We need 20,000 a year of the piece that closes a small indoor quadcopter from below, clamps its board's dampers at z 21.7 and holds a battery that slides in from the tail and locks by hand. From the floor at the craft's centre, nose toward -y, four 2.4 mm posts end at z 21.2, 18.4 mm out on both axes, for M1.2 x 4 screws; the cell, 48 x 11.5 x 6.2 mm with its long edges rounded to 2 mm, starts at y -20 with its underside at z 13 and the plug behind it no lower than z 13.85, under two 9 x 3 x 2.5 mm foam pads squeezed to 1.7 mm. Keep clear of ducts of 16.9 mm radius at (±23, ±23) above z 19.4, sockets of 4.25 x 3.2 mm at (±10.1, ±6.5), their long sides facing the ducts, and of up to 7 x 2.9 mm at (±11.8, 0), all reaching down to z 17 with their plugs, solder joints at (±5.6, 11.8) and (-3.9, -13.8), let a pin reach a button at (0, 8.8), shut the lead slots at (±2, 22.7) and (±2, 24.4), and take 20 N forward and 6.5 N down from the cell.

The cell needs a stop, a slide and a spring in one light piece, which suits injection-moulded polypropylene.

Two ledges carry the cell and a flared mouth leads it in. The end wall is 1.4 mm thick and 5.4 mm high over a 12 mm span; 20 N gives about 17 MPa, against a yield near 30. Behind the cell, a 0.8 mm hook sits on a 1 mm tongue that bends over 8.6 mm at 1.6 % strain, and its ramp doubles as the thumb tab.

The cradle is 13.6 mm wide and the ducts leave 12.2 mm, so its walls stop at z 19 beside them. Forked arms reach the side posts round the two middle sockets. The posts bottom in 0.5 mm seats, which fixes the dampers' squeeze. Two notches and a hole clear the solder joints, a 2.4 mm hole gives access to the button, and the spine runs back far enough to shut the lead slots.

CAD program (CadQuery, mm):

```python
"""Bottom plate. It clamps the dampers, shuts the battery leads' grip and carries the cell in a railed bay."""

import math
import cadquery as cq

WALL = 0.8  # polypropylene skins and plates
EASY_DRAFT, SHUT_DRAFT = 0.65, 3  # on ribs and in bores, and where the mould's halves shut on each other
PARTING = 21.7  # top of the bottom plate
BOARD_PITCH = 26  # whoop board standard, 26 x 26 holes, set as a diamond
POST_AT = BOARD_PITCH / math.sqrt(2)
POSTS = [(POST_AT, 0), (-POST_AT, 0), (0, POST_AT), (0, -POST_AT)]
POST_D = 2.4
CLEAR_D = 1.4
SCREW_L = 4
SPIGOT, SPIGOT_PLAY, LEAD_IN = 0.5, 0.1, 0.3  # each post's end enters a seat in the bottom plate
STIFFENER_T = 0.7  # walls of the foam pads' pockets, and the ribs above the plate that hold the lead slots
RELIEF_YS = (22.7, 24.4)
FOAM, FOAM_GAP, POCKET_FIT = (9, 3, 2.5), 1.7, 0.4  # foam pads as bought, the gap that each is squeezed into, and its pocket's grip
DAMPER_D = 4.6
BUTTON_Y, BUTTON_HOLE = 8.8, 2.4  # the bind and boot button is pressed through the cradle
LEAD_PAD = (5.6, 11.8)  # battery lead, mirrored for plus and minus
ANTENNA_PAD = (-3.9, -13.8)
JOINT_ROOM = 1.8  # reliefs in the bottom plate under these three wires' solder joints
CELL_W = 11.5
CELL_H = 6.2
CELL_L = 48
CELL_FRONT = -20
PLATE_Z = PARTING - WALL
CELL_TAIL, CELL_Z = CELL_FRONT + CELL_L, PLATE_Z - FOAM_GAP - CELL_H
POCKET_Y, RAIL_H, RAIL_X = 13.5, 1.4, 1.8  # bridges with the pads that press on the cell, and the rails over it
RAIL_Z, STRIP_T = PLATE_Z - RAIL_H, 1.2  # under the board's chips the rails are one low strip
FLOOR_T, CELL_PLAY, LEDGE_X, LEDGE_COVE = 1, 0.25, 3.1, 0.9  # the cell slides on two ledges
BAY_HALF, CRADLE_Z = CELL_W / 2 + CELL_PLAY, CELL_Z - FLOOR_T
STOP_T, STOP_Z, SHOULDER_Z = 1.4, 13.6, 19  # the end wall and its lower edge; beside the ducts the walls are low
MOUTH_Y, FLARE, FLARE_L = 19.5, 1.1, 2.2  # the walls open toward the tail
SPINE_END = RELIEF_YS[1] + STIFFENER_T / 2
CATCH, CATCH_PLAY, CATCH_LAND = 0.8, 0.15, 1  # a square hook on the floor's springy tongue rises behind the cell's cap
TONGUE_HALF, TAB_L, TAB_DROP = 5.3, 4.6, 2.3  # its ramp leads the cell in, and is the tab that a thumb presses to free it
ARM_HALF, ARM_RIB_H = 2.8, 3  # the plate's side arms
EAR_T, SPINE_T = 1.6, 1.2  # the plate under the side screws, and under those that lie sunk between the rails
EASY_SLOPE, SHUT_SLOPE = (math.tan(math.radians(angle)) for angle in (EASY_DRAFT, SHUT_DRAFT))


def post_seat(deep):
    """The room for a post's end, with its lead-in, and the screw's hole under it; its mouth is on z = 0."""
    r = (POST_D + SPIGOT_PLAY) / 2
    return (
        cq.Workplane("XZ")
        .polyline([
            (0, 0), (r + LEAD_IN, 0), (r, -LEAD_IN), (r, -deep), (CLEAR_D / 2, -deep), (CLEAR_D / 2, -SCREW_L), (0, -SCREW_L),
        ])
        .close()
        .revolve(360, (0, 0), (0, 1))
    )


BRIDGE_L = FOAM[1] - POCKET_FIT + 2 * STIFFENER_T
SHUT_STEP = (PARTING - CRADLE_Z) * SHUT_SLOPE  # between an edge of the floor and the edge of the roof above it
WINDOW_Y, REAR_Y = POCKET_Y - BRIDGE_L / 2 - SHUT_STEP, POCKET_Y + BRIDGE_L / 2 + SHUT_STEP
TONGUE_Y, HOOK_Y = SPINE_END + SHUT_STEP, CELL_TAIL + CATCH_PLAY
TAB_END = HOOK_Y + CATCH_LAND + TAB_L


def both_sides(half):
    """A closed outline from its half at +x."""
    return [*half, *[(-x, y) for x, y in half[::-1]]]


def well(bottom, outline):
    """A room that widens up to the plate's top. outline(draft, shut) gives its corners, with the walls and the free edges moved out so far."""
    low, top = (outline((z - CRADLE_Z) * EASY_SLOPE, (z - CRADLE_Z) * SHUT_SLOPE) for z in (bottom, PARTING))
    return (
        cq.Workplane("XY", origin=(0, 0, bottom))
        .polyline(low).close()
        .workplane(offset=PARTING - bottom)
        .polyline(top).close()
        .loft(ruled=True)
    )


def cradle_wells():
    """What is open from above: over the middle ledges, the strip, the mouth and the tongue, and over the walls beside the ducts."""
    wide, far = BAY_HALF + 2 * FLARE, TAB_END + WALL

    def middle(draft, shut):
        return [(LEDGE_X - shut, -WINDOW_Y - shut), (BAY_HALF + draft, -WINDOW_Y - shut), (BAY_HALF + draft, WINDOW_Y + shut), (LEDGE_X - shut, WINDOW_Y + shut)]

    def strip(draft, shut):
        return both_sides([(LEDGE_X, -WINDOW_Y - shut), (LEDGE_X, WINDOW_Y + shut)])

    def mouth(draft, shut):
        return both_sides([
            (LEDGE_X - shut, TONGUE_Y - shut), (LEDGE_X - shut, REAR_Y - shut), (BAY_HALF + draft, REAR_Y - shut),
            (BAY_HALF + draft, MOUTH_Y), (wide + draft, MOUTH_Y + 2 * FLARE_L), (wide + shut, far + shut),
        ])

    def shoulder(draft, shut):
        near = REAR_Y - shut
        return [(LEDGE_X - shut, near), (wide + shut, near), (wide + shut, TONGUE_Y + shut), (LEDGE_X - shut, TONGUE_Y + shut)]

    pair, corner = well(CRADLE_Z, middle), well(SHOULDER_Z, shoulder)
    corners = [corner, corner.mirror("YZ"), corner.mirror("XZ"), corner.rotate((0, 0, 0), (0, 0, 1), 180)]
    return [pair, pair.mirror("YZ"), well(RAIL_Z + STRIP_T, strip), well(CRADLE_Z, mouth), *corners]


def tab_line():
    """The upper face of the latch as (y, z): hook, land and ramp."""
    return [(HOOK_Y, CELL_Z), (HOOK_Y, CELL_Z + CATCH), (HOOK_Y + CATCH_LAND, CELL_Z + CATCH), (TAB_END, CELL_Z + CATCH - TAB_DROP)]


def latch():
    """The floor's tongue, forked round the rear screw. Its land slides on the flat of the cell's underside, 7.5 mm wide."""
    low = CRADLE_Z + CATCH - TAB_DROP
    side = (
        cq.Workplane("YZ")
        .polyline([(REAR_Y, CRADLE_Z), (REAR_Y, CELL_Z), *tab_line(), (TAB_END, low), (HOOK_Y + CATCH_LAND + 2 * CATCH, CRADLE_Z)])
        .close()
        .extrude(BAY_HALF, both=True)
        .edges(cq.selectors.NearestToPointSelector((0, *tab_line()[2])))
        .fillet(2 * CATCH_LAND)
    )
    plan = (
        cq.Workplane("XY")
        .polyline(both_sides([(LEDGE_X, TONGUE_Y), (LEDGE_X, REAR_Y), (TONGUE_HALF, REAR_Y), (TONGUE_HALF, TAB_END)]))
        .close()
        .extrude(RAIL_Z)
        .edges("|Z and >Y")
        .fillet(1.5)
    )
    return side.intersect(plan)


def plate_arms():
    """Two forked arms out to the side posts, with the camera's socket and the service socket in their windows."""
    root, seat = BAY_HALF + WALL / 2, PARTING - EAR_T
    deep = WALL + ARM_RIB_H
    spread = deep * EASY_SLOPE
    arms = (
        cq.Workplane("XY", origin=(0, 0, PARTING))
        .slot2D(2 * POST_AT + 2 * ARM_HALF, 2 * ARM_HALF)
        .extrude(-deep, taper=EASY_DRAFT)
    )
    window = (
        cq.Workplane("XY", origin=(0, 0, PARTING - deep))
        .rect(2 * (POST_AT - DAMPER_D / 2 - LEAD_IN + spread), 2 * (ARM_HALF - WALL + spread))
        .extrude(deep, taper=EASY_DRAFT)
    )
    tip, knee = POST_AT + 2 * ARM_HALF, POST_AT - ARM_HALF - WALL
    profile = (
        cq.Workplane("XZ")
        .polyline([(root, PARTING), (root, PLATE_Z - ARM_RIB_H), (knee, seat), (tip, seat), (tip, PARTING)])
        .close()
        .extrude(2 * ARM_HALF, both=True)
        .mirror("YZ", union=True)
    )
    return arms.cut(window).intersect(profile)


def joint_reliefs():
    """Two notches under the battery leads' solder joints and a hole under the antenna's, so that the board touches only its dampers."""
    return (
        cq.Workplane("XY", origin=(0, 0, PARTING))
        .pushPoints([(side * (LEAD_PAD[0] + JOINT_ROOM / 2), LEAD_PAD[1]) for side in (1, -1)])
        .slot2D(2 * JOINT_ROOM, JOINT_ROOM)
        .pushPoints([ANTENNA_PAD])
        .circle(JOINT_ROOM / 2)
        .extrude(-WALL, taper=SHUT_DRAFT)
    )


wells, arms, tongue, seat, reliefs = cradle_wells(), plate_arms(), latch(), post_seat(SPIGOT), joint_reliefs()
outer, nose, high = BAY_HALF + WALL, CELL_FRONT - STOP_T, PARTING - CRADLE_Z


def skin(draft, shut):
    """The outline of the cradle's walls, with sharp corners."""
    lean = math.atan2(FLARE + 0.1, FLARE_L + 0.2)
    return both_sides([
        (outer + draft, nose - draft),
        (outer + draft, MOUTH_Y - 0.2 - draft * math.tan(lean / 2)),
        (outer + FLARE + 0.1 + draft * (1 + math.sin(lean)) / math.cos(lean), MOUTH_Y + FLARE_L + draft),
    ])


plate = well(CRADLE_Z, skin)

# the walls rise toward the end wall
plate = plate.cut(
    cq.Workplane("YZ")
    .polyline([(-WINDOW_Y, CRADLE_Z), (nose - WALL, CRADLE_Z), (nose - WALL, STOP_Z), (CELL_FRONT, STOP_Z)])
    .close()
    .extrude(2 * outer, both=True)
)

# the bay; its end wall takes the cell's whole nose
plate = plate.cut(
    cq.Workplane("XY", origin=(0, CELL_FRONT - (PLATE_Z - CRADLE_Z) * EASY_SLOPE, CRADLE_Z))
    .rect(2 * BAY_HALF, CELL_L, centered=(True, False))
    .extrude(PLATE_Z - CRADLE_Z, taper=EASY_DRAFT)
)

# the spine, with a ramp at its tail
plate = plate.union(
    cq.Workplane("YZ")
    .polyline([(nose, PARTING), (nose, RAIL_Z), (SPINE_END - 2 * RAIL_H, RAIL_Z), (SPINE_END, PLATE_Z), (SPINE_END, PARTING)])
    .close()
    .extrude(LEDGE_X, both=True)
)

pockets = cq.Workplane("XY", origin=(0, 0, RAIL_Z)).pushPoints([(0, POCKET_Y), (0, -POCKET_Y)])
plate = plate.union(pockets.rect(2 * BAY_HALF + WALL, BRIDGE_L + SHUT_STEP).extrude(RAIL_H))
plate = plate.cut(
    cq.Workplane("XY", origin=(0, 0, RAIL_Z))
    .pushPoints([(0, POCKET_Y), (0, -POCKET_Y)])
    .rect(*(size - POCKET_FIT for size in FOAM[:2]))
    .extrude(RAIL_H)
)

# round the screws the spine is hollow between two rails
for start, end in ((CELL_FRONT, -REAR_Y), (REAR_Y, TONGUE_Y)):
    plate = plate.cut(
        cq.Workplane("XY", origin=(0, (start + end) / 2, RAIL_Z))
        .rect(2 * RAIL_X, end - start)
        .extrude(PARTING - SPINE_T - RAIL_Z)
    )

for room in wells:
    plate = plate.cut(room)

# the ledges, coved into the walls
back, cove = BAY_HALF + WALL / 2, BAY_HALF - LEDGE_COVE
for start, end in ((-WINDOW_Y, WINDOW_Y), (REAR_Y, MOUTH_Y)):
    plate = plate.union(
        cq.Workplane("XZ", origin=(0, end, 0))
        .polyline([(LEDGE_X, CRADLE_Z), (back, CRADLE_Z), (back, CELL_Z + back - cove), (cove, CELL_Z), (LEDGE_X, CELL_Z)])
        .close()
        .extrude(end - start)
        .mirror("YZ", union=True)
    )

plate = plate.union(tongue).union(arms)
for x, y in POSTS:
    plate = plate.cut(seat.translate((x, y, PARTING)))
plate = plate.cut(cq.Workplane("XY", origin=(0, BUTTON_Y, PARTING)).circle(BUTTON_HOLE / 2).extrude(-high))
plate = plate.cut(reliefs)

result = plate
```
